The HDPE tank of a spray drone is moulded without a thread. This part gives its filling neck one for the screw cap. z = 0 is the neck's flat outer face.

- The neck has a 100 mm hole in a 3 mm wall, and is flat out to about 110 mm.
- The cap has an M116 x 3 inside thread, which lies from z = 1 to 16 when shut.
- Under the cap's top, at z = 24, sits a sponge gasket 4 mm thick, from 102 to 117.2 mm across. It seals when squeezed by 35 %, and closing by hand gives about 80 N.
- At least 80 mm must stay clear for filling.
- It must be tight against pesticides, and can't be allowed to turn with the cap.
- 200 a year.

Welding is the one joint that neither leaks nor turns, so the ring is HDPE like the tank, and round so that it can be spin-welded. For 200 a year I turn it from thick tube and save a mould.

A 99.7 mm pilot centres it in the hole, and its shoulder rests on the neck. Above that come 5 mm of relief at 112 mm, then the M116 x 3 thread.

The height follows from the gasket. Squeezed by 35 % it is 2.6 mm thick, so the ring ends at 24 - 2.6 = 21.4 mm. Its top is bevelled on both sides to a land only 2.5 mm wide. There 80 N gives 0.09 MPa; a broad rim would spread the same force too thin.

The bore is 94 mm at its narrowest and widens to 106 mm through a cone, so liquid runs down into the tank and doesn't stand on a ledge.

The part in FreeCAD (millimetres):

```python
"""Filler ring. Spin-welded into the neck; M116 x 3 for the cap."""

import FreeCAD as App
import Part
from FreeCAD import Vector

TANK_WALL = 3
FILLER_D = 100
RING_THREAD = 116
RING_RELIEF = (112, 5)
RING_H = 21.4
RING_BORES = (94, 106, 108)


def turned(profile):
    """Revolves corners (diameter, z) about z."""
    points = [Vector(d / 2, 0, z) for d, z in profile]
    face = Part.Face(Part.makePolygon(points + points[:1]))
    return face.revolve(Vector(0, 0, 0), Vector(0, 0, 1), 360)


pilot, (relief, land) = FILLER_D - 0.3, RING_RELIEF
ring = turned([
    (RING_BORES[0], -TANK_WALL),
    (pilot - 1, -TANK_WALL),
    (pilot, 0.5 - TANK_WALL),
    (pilot, 0),
    (relief, 0),
    (relief, land),
    (RING_THREAD, land),
    (RING_THREAD, RING_H - 1.5),
    (RING_THREAD - 3, RING_H),
    (RING_BORES[2], RING_H),
    (RING_BORES[1], RING_H - 1),
    (RING_BORES[1], 9),
    (RING_BORES[0], 3),
])

result = ring
Part.show(result)
```
